Two of these pass a finger's press to the switches under the top of a robot vacuum cleaner, and lamps on the switch board must shine through them. From the top of the switch's 3.5 mm button, which gives way by 0.25 mm at 1.6 N, the panel above has a round opening of 11.4 mm from 2.9 to 4.6 mm height; below it is a hollow 13.4 mm wide, in which the two keys stand 15 mm apart. The key must not fall out when the robot is turned over, and 100,000 are needed a year.

Dark, see-through polycarbonate lets the lamps show and stands up to fingers. The key is a round moulding, 11 mm across, with 0.2 mm of play in its opening.

A 3 mm foot in the middle stands on the switch's button. The top is a disc about 1.45 mm thick, and the room round the foot is hollow, so the light crosses little material.

A flange of 12.4 mm is wider than the opening and keeps the key in. Its upper face is at 2.55 mm, 0.35 mm under the panel, so it doesn't clamp the key against the switch. Neighbouring flanges stay 2.6 mm apart. The face ends at 4.65 mm, practically level with the panel. The mould parts on top of the flange, where no seam shows.

The part in build123d (millimetres):

```python
"""Key. It stands on the switch's button at z = 0, and the key board's lamps shine through it."""

from build123d import *

KEY_D = 11
KEY_FLANGE = 2.55


def poly(*points, corner=0):
    area = sum(a[0] * b[1] - b[0] * a[1] for a, b in zip(points, points[1:] + points[:1]))
    with BuildSketch() as plan:
        Polygon(*(points if area > 0 else points[::-1]), align=None)
        if corner:
            fillet(plan.vertices(), corner)
    return plan.sketch


def revolved(profile):
    """A profile of (radius, height) turned about z."""
    return Solid.revolve(Plane.XZ * profile.face(), 360, Axis.Z)


with BuildPart() as key:
    add(revolved(poly((0, 0), (1.5, 0), (1.6, 3.2), (KEY_D / 2 - 1.3, 3.2), (KEY_D / 2 - 1.2, 1.4), (KEY_D / 2 + 0.7, 1.4), (KEY_D / 2 + 0.7, KEY_FLANGE),
                      (KEY_D / 2, KEY_FLANGE), (KEY_D / 2 - 0.05, 4.4), (KEY_D / 2 - 0.3, 4.65), (0, 4.65))))

result = key.part
```
